Inside a robot's wrist the last axis's drive turns two right-angled corners at 1:1. Design one gear that serves all four places. Measure from the point where the two shafts' axes cross. Each shaft is 17.012 mm across, with a 5 × 5 × 12 key standing 2 mm proud. In three places a bearing or shoulder stands at 33 mm, with shims of about 0.5 mm before it to set the mesh. In the fourth, a needle thrust bearing, 17 × 30 mm, runs directly on the gear's back at 32.5 mm. Nothing may lie nearer the crossing than 18 mm. Keep within 56 mm across. Each gear carries 15 N m steadily and 37 N m at peak, at up to 1,500 rpm, in grease. Four per robot make 12,000 a year.

A 1:1 corner lets both gears be identical: 20 teeth of module 2.5 on a 45° cone. The peak of 37 N m acts at about 22 mm radius, so the tooth force is 1,700 N. On roughly 10 mm of face that gives about 230 MPa of bending, comfortable for case-hardened 16MnCr5.

The blank is turned from bar, 52 mm across and 14 long, from 18.5 to 32.5 mm off the crossing. That leaves 0.5 mm for the shims, and the thrust bearing meets the hardened back. The keyway is broached right through. At the small end about 4.4 mm of metal remains between its corner and the tooth roots.

The teeth are straight and milled, so no spiral generator is needed, though they run louder. The back is coned to let the cutter out. After hardening the bore is ground to 16.988 mm for a light press fit, which backs up the key. The back is ground too, as the thrust bearing's needles roll on it.

The keyway reaches 10.8 mm from the axis, and the needles' track starts at about 9.5 mm, so the slot cuts some 1.3 mm into it. Sharp edges there would score the needles, so they are rounded by 0.3 mm at the back. The rounding is finished after the back is ground, as grinding would leave a fresh edge. The needles then bear on the rest of the track, which is ample for a thrust of about 440 N at peak.

CAD program (FreeCAD, mm):

```python
"""Mitre gear."""

import math
import FreeCAD as App
import Part
from FreeCAD import Vector


def polar(radius, angle):
    return radius * math.cos(math.radians(angle)), radius * math.sin(math.radians(angle))


# DIN 6885 A
KEY_WIDTH = 5
KEY_IN_HUB = 2.3
PRESS = 0.012
BEVEL_MODULE = 2.5
BEVEL_BACKLASH = 0.06
CROWN_LAND = 3
SHIM = 0.5
KEYWAY_ROUND = 0.3  # on the keyway's edges at the back, which the thrust bearing's needles cross

# nose and end (the far face of its shim) count from the cones' apex
TEETH = 20
MATE = 20
WIDTH = 11
NOSE = 18.5
END = 33
BORE = 17
EDGE = 0.4


def gap_flank(module, teeth, backlash, pressure=20, steps=2):
    """Points (radius, angle from the gap's middle) up one flank of an involute gap, from the root to just over the tip."""
    pitch, pressure = module * teeth / 2, math.radians(pressure)
    base, root, over = pitch * math.cos(pressure), pitch - 1.25 * module, pitch + 1.15 * module

    def involute(r):
        a = math.acos(min(base / r, 1))
        return math.tan(a) - a

    def half(r):
        return math.degrees((math.pi * module + 2 * backlash) / (4 * pitch) - involute(pitch) + involute(r))

    foot = max(base, root)
    radii = [root] if root < base else []
    radii += [foot + (over - foot) * k / steps for k in range(steps + 1)]
    return [(r, half(r)) for r in radii]


# Cone distance, the ways along and across the pitch cone, and the teeth of the back cone's spur gear
cone = math.atan2(TEETH, MATE)
distance = BEVEL_MODULE * math.hypot(TEETH, MATE) / 2
along = Vector(math.sin(cone), 0, math.cos(cone))
across = Vector(math.cos(cone), 0, -math.sin(cone))
spur = TEETH / math.cos(cone)


def at(share, height):
    return (along * distance + across * (height * BEVEL_MODULE)) * share


def bevel_flank():
    """Points up one flank of the gap that lies on x, at the heel; the flank runs straight from each to the apex."""
    points = []
    for radius, angle in gap_flank(BEVEL_MODULE, spur, BEVEL_BACKLASH, steps=6):
        u, v = polar(radius, angle)
        points.append(along * distance + across * (u - BEVEL_MODULE * spur / 2) + Vector(0, v, 0))
    return points


toe, bore, end = 1 - WIDTH / distance, (BORE - PRESS) / 2, END - SHIM
origin, axis = Vector(0, 0, 0), Vector(0, 0, 1)

nose = at(NOSE / at(1, 1).z, 1)
crown = at(int(at(1, 1).x) / at(1, 1).x, 1)
heel = at(1.06, -1.5)
rim = int(heel.x)

# A piece turned about z; its square outside corners are chamfered
profile = [
    Vector(bore, 0, NOSE + EDGE),
    Vector(bore + EDGE, 0, NOSE),
    nose,
    crown,
    Vector(crown.x, 0, crown.z + CROWN_LAND),
    Vector(rim, 0, heel.z),  # a back cone lets the cutter out
    Vector(rim, 0, end - EDGE),
    Vector(rim - EDGE, 0, end),
    Vector(bore + EDGE, 0, end),
    Vector(bore, 0, end - EDGE),
]
bevel = Part.Face(Part.makePolygon(profile + profile[:1])).revolve(origin, axis, 360)
bevel = bevel.rotated(origin, axis, 180 / TEETH)  # the seam lies in a gap, not on a tooth

flank = bevel_flank()
section = flank + [Vector(p.x, -p.y, p.z) for p in flank[::-1]]
section.append(section[0])
gap = Part.makeLoft([Part.makePolygon([p * share for p in section]) for share in (toe - 0.08, 1.22)], True, True)
bevel = bevel.cut([gap.rotated(origin, axis, (k + 0.5) * 360 / TEETH) for k in range(TEETH)])

# keyway
reach = BORE / 2 + KEY_IN_HUB
bevel = bevel.cut(Part.makeBox(reach, KEY_WIDTH, end - NOSE, Vector(0, -KEY_WIDTH / 2, NOSE)))
edges = [
    e for e in bevel.Edges
    if isinstance(e.Curve, Part.Line) and all(abs(v.Z - end) < 1e-5 for v in e.Vertexes)
]
bevel = bevel.makeFillet(KEYWAY_ROUND, edges)

result = bevel
Part.show(result)
```
